Design the left side guard of a filming quadcopter, which keeps grass and grit off the boards. Positions are in mm from the ground under the board stack's centre, with x to the left and the nose toward -y. It locates on 5 mm posts at (13.2, -24.5), (16, 36) and (10, 88), beneath a top plate whose underside is at z 41.5. Soft rubber-like eyes round the second and third posts end at z 26 and 33.5, and can be pressed on. Motor leads enter below z 22 beside the stack, and a transmitter at y 42 to 76 needs air and side access. Two 20 mm battery straps pass down beside the top plate, one between y -14 and 27 and one at y 60. Camera parts end at y -30.2, the tail starts at y 94.3, and propellers of 65 mm radius turn about (100, -31) and (86, 106). Yearly need: 2,000.

A guard with sleeves, slopes and openings in one piece points to moulding, and polycarbonate takes knocks without shattering. The wall is 1.4 mm, with 0.7 mm fillets in the inside corners and at the sleeve roots.

Three sleeves with 5.4 mm bores drop over the posts. They end level with the top plate's underside. The middle and rear ones reach 0.2 mm into the soft eyes, so closing the top plate clamps the panel without screws of its own.

The lower edge is at z 22 beside the stack, above the motor leads. It climbs to z 32 from y 47 back, which opens the side of the transmitter. A raised bead 0.5 mm high follows that edge, and three gills lie above it. The inner rim steps outward for the front strap, and again at y 60 for a gap 22 mm long. The front face leans 3 degrees, so the mould can shut there without rubbing.

CAD program (build123d, mm):

```python
"""Left panel."""

from functools import cache
from math import hypot
from build123d import *

FOOT_H, ARM_T, PLATE_T, TOP_T, BAY_H = 10, 5, 2.5, 2, 24
ARM_TOP = FOOT_H + ARM_T
DECK_Z = ARM_TOP + PLATE_T
TOP_Z = DECK_Z + BAY_H
ROOF_Z = TOP_Z + TOP_T
FRONT_POST, MID_POST, REAR_POST = (13.2, -24.5), (16, 36), (10, 88)
TOP_FRONT = -36.4
TOP_REAR = 94
TOP_PLATE = [(16.8, TOP_FRONT, 3), (16.8, -21, 3), (10, -14, 3), (13.5, -7, 4), (13.5, 28.5, 2), (20.8, 32.3, 3.5), (20.8, 39.7, 3.5), (10.5, 45, 3),
             (10.5, 78, 3), (15.2, 84, 3), (14.6, TOP_REAR, 4)]
PANEL_WALL, PANEL_X, SHOULDER_Z, PANEL_EDGE_Z, PANEL_TOP, SLEEVE_D, SLEEVE_BORE, DRAFT = 1.4, 24.5, 37.8, 22, 43, 7.8, 5.4, 1
CORNER, HIP, NOSE_CORNER, HAUNCH, RUMP = (PANEL_X, -22.5, SHOULDER_Z), (PANEL_X, 34, SHOULDER_Z), (20, -28.8, SHOULDER_Z), (21, 78, 35), (17.3, TOP_REAR, 35)
PANEL_SIDES = [[CORNER, HIP, (PANEL_X + 0.4, 0, PANEL_EDGE_Z)], [CORNER, NOSE_CORNER, (PANEL_X + 0.4, -25.5, PANEL_EDGE_Z)], [NOSE_CORNER, (10, *NOSE_CORNER[1:]), (20, -30, 15)],
               [HIP, HAUNCH, (PANEL_X + 0.4, 34, PANEL_EDGE_Z)], [HAUNCH, RUMP, (21.3, 78, PANEL_EDGE_Z)]]
PANEL_LEDGE = [[CORNER, HIP, (17, 0, 40.2)], [(0, 0, TOP_Z - 0.1), (1, 0, TOP_Z - 0.1), (0, 1, TOP_Z - 0.1)], [(0, 42, PANEL_TOP), (1, 42, PANEL_TOP), (0, 43, 20)]]
PANEL_HUMP = [[(23.6, 45, 36), HAUNCH, (17, 45, PANEL_TOP)], [HAUNCH, RUMP, (13.8, 78, PANEL_TOP)],
              [(18, 27, 39.4), (10, 27, 39.4), (18, 30, PANEL_TOP)], [(0, 0, PANEL_TOP), (1, 0, PANEL_TOP), (0, 1, PANEL_TOP)]]
PANEL_FILLET = PANEL_WALL / 2  # inside corners and the sleeves' roots
PANEL_SKIRT = [(-40, 15), (-28, 15), (-26.5, PANEL_EDGE_Z), (12, PANEL_EDGE_Z), (33, 24.5), (47, 32), (120, 32)]
STRAP_Y, STRAP_W, STRAP_X = 60, 22, 13.1  # the rear one of two gaps for 20 mm battery straps
PANEL_RIM = [(-20, -40), (8.8, -40), (8.8, -20), (12, -15), (18, -14), (18, 27), (12.4, 29), (12.4, 42), (10.7, 45),
             *[(x, STRAP_Y + way * STRAP_W / 2) for x, way in ((10.7, -1), (STRAP_X, -1), (STRAP_X, 1), (10.7, 1))], (10.7, 80), (6.5, 86), (6.5, TOP_REAR), (30, TOP_REAR), (30, 120), (-20, 120)]
BEAD_FRONT, BEAD_W, BEAD_H = 18, 3, 0.5
GILL_Y, GILL_PITCH, GILLS, GILL = 51.5, 7.5, 3, [(15, 0.7), (19.3, 1.7)]
FRONT_SLEEVE_Z, TRAY_EYE_TOP, TAIL_EYE_TOP, PINCH = 31, 26, 33.5, 0.2  # the top plate presses the sleeves into the soft eyes


def outline(points, plane=Plane.XY):
    """A polygon whose corners (x, y, radius) are rounded."""
    with BuildSketch(plane) as sketch:
        corners = [p[:2] for p in points]
        area = sum(a[0] * b[1] - a[1] * b[0] for a, b in zip(corners, corners[1:] + corners[:1]))
        Polygon(*(corners if area > 0 else corners[::-1]), align=None)
        for radius in sorted({p[2] for p in points if len(p) > 2} - {0}):
            fillet([v for v in sketch.vertices() if any(p[2:] == (radius,) and hypot(v.X - p[0], v.Y - p[1]) < 1e-4 for p in points)], radius)
    return sketch.sketch


def both_sides(half):
    return half + [(-x, *rest) for x, *rest in half[::-1]]


def both_edges(half):
    return half + [(u, -v, *rest) for u, v, *rest in half[::-1]]


def faceted(facets, centre, inset=0, size=(90, 170, 76)):
    """The convex body round centre that the facets bound, each moved in by inset."""
    with BuildPart() as body:
        with Locations(centre):
            Box(*size)
        for a, b, c in ([Vector(p) for p in facet] for facet in facets):
            normal = (b - a).cross(c - a).normalized()
            normal = normal if normal.dot(a - Vector(centre)) > 0 else -normal
            split(bisect_by=Plane(a - normal * inset, z_dir=normal), keep=Keep.BOTTOM)
    return body.part


def panel_bodies(inset=0, hump=PANEL_HUMP):
    """The ledge and the hump, which together are the panel's outside, or, inset, the room in it."""
    return [faceted(PANEL_SIDES + PANEL_LEDGE + hump[:1], (8, 35, 24), inset, (40, 150, 44)), faceted(PANEL_SIDES + hump, (8, 50, 28), inset, (40, 120, 52))]


def panel_bead():
    """A raised band along the edge of the transmitter's opening."""
    edge = [(BEAD_FRONT, PANEL_EDGE_Z), *PANEL_SKIRT[4:]]
    with BuildPart() as part:
        extrude(outline([(y, z - 2) for y, z in edge] + [(y, z + BEAD_W) for y, z in edge[:0:-1]] + [(BEAD_FRONT + 1, PANEL_EDGE_Z + BEAD_W)], Plane.YZ), 40)
        add(faceted(PANEL_SIDES, (8, 50, 24), -BEAD_H, (40, 120, 44)), mode=Mode.INTERSECT)
    return part.part


PANEL_SLEEVES = [(FRONT_POST, FRONT_SLEEVE_Z), (MID_POST, TRAY_EYE_TOP - PINCH), (REAR_POST, TAIL_EYE_TOP - PINCH)]


def panel_sleeves(top=TOP_Z):
    with BuildPart() as part:
        for at, z in PANEL_SLEEVES:
            with BuildSketch(Plane.XY.offset(z)):
                with Locations(at):
                    Circle(SLEEVE_D / 2)
            extrude(amount=top - z, taper=-DRAFT / 2)
    return part.part


def panel_room():
    """The hollow under the walls, rounded in its corners and at the sleeves' roots."""
    with BuildPart() as rounded:
        for body in panel_bodies(PANEL_WALL + PANEL_FILLET):
            add(offset(body, PANEL_FILLET, mode=Mode.PRIVATE))
    with BuildPart() as part:
        add(panel_bodies(PANEL_WALL - 0.02, PANEL_HUMP[:-1]))  # the roots run out just inside the walls
        add(panel_sleeves(TOP_Z + BAY_H), mode=Mode.SUBTRACT)
        roots = [edge for face in part.faces().filter_by(GeomType.CONE) for edge in face.edges() if edge.geom_type != GeomType.LINE and edge.bounding_box().max.Z > SHOULDER_Z]
        fillet(roots, PANEL_FILLET)
        add(rounded.part, mode=Mode.INTERSECT)
    return part.part


def panel_form():
    """The outside, lowered where the top plate lies on it."""
    with BuildPart() as part:
        add(panel_bodies())
        add(panel_bead())
        with BuildSketch(Plane.XY.offset(TOP_Z)):
            add(outline(both_sides(TOP_PLATE)))
            offset(amount=0.3)
        extrude(amount=TOP_T, mode=Mode.SUBTRACT)
    return part.part


def panel_bores():
    with BuildPart() as part:
        for at, z in PANEL_SLEEVES:
            with BuildSketch(Plane.XY.offset(z)):
                with Locations(at):
                    Circle(SLEEVE_BORE / 2)
            extrude(amount=ROOF_Z - z, taper=-DRAFT / 2)
    return part.part


def under_skirt():
    with BuildPart() as part:
        extrude(outline(PANEL_SKIRT + [(PANEL_SKIRT[-1][0], -5), (PANEL_SKIRT[0][0], -5)], Plane.YZ), 70, both=True)
    return part.part


@cache
def make_left_panel():
    with BuildPart() as part:
        add(panel_form())
        add(panel_room(), mode=Mode.SUBTRACT)
        add(under_skirt(), mode=Mode.SUBTRACT)
        with BuildSketch(Plane.XY.offset(ROOF_Z)):
            add(outline(PANEL_RIM))
            with Locations(*[(0, GILL_Y + k * GILL_PITCH) for k in range(GILLS)]):
                add(outline(both_edges(GILL)))
        extrude(amount=-ROOF_Z, taper=-DRAFT * 0.6, mode=Mode.SUBTRACT)
        add(panel_sleeves())
        add(panel_bores(), mode=Mode.SUBTRACT)
    return part.part


result = make_left_panel()
```
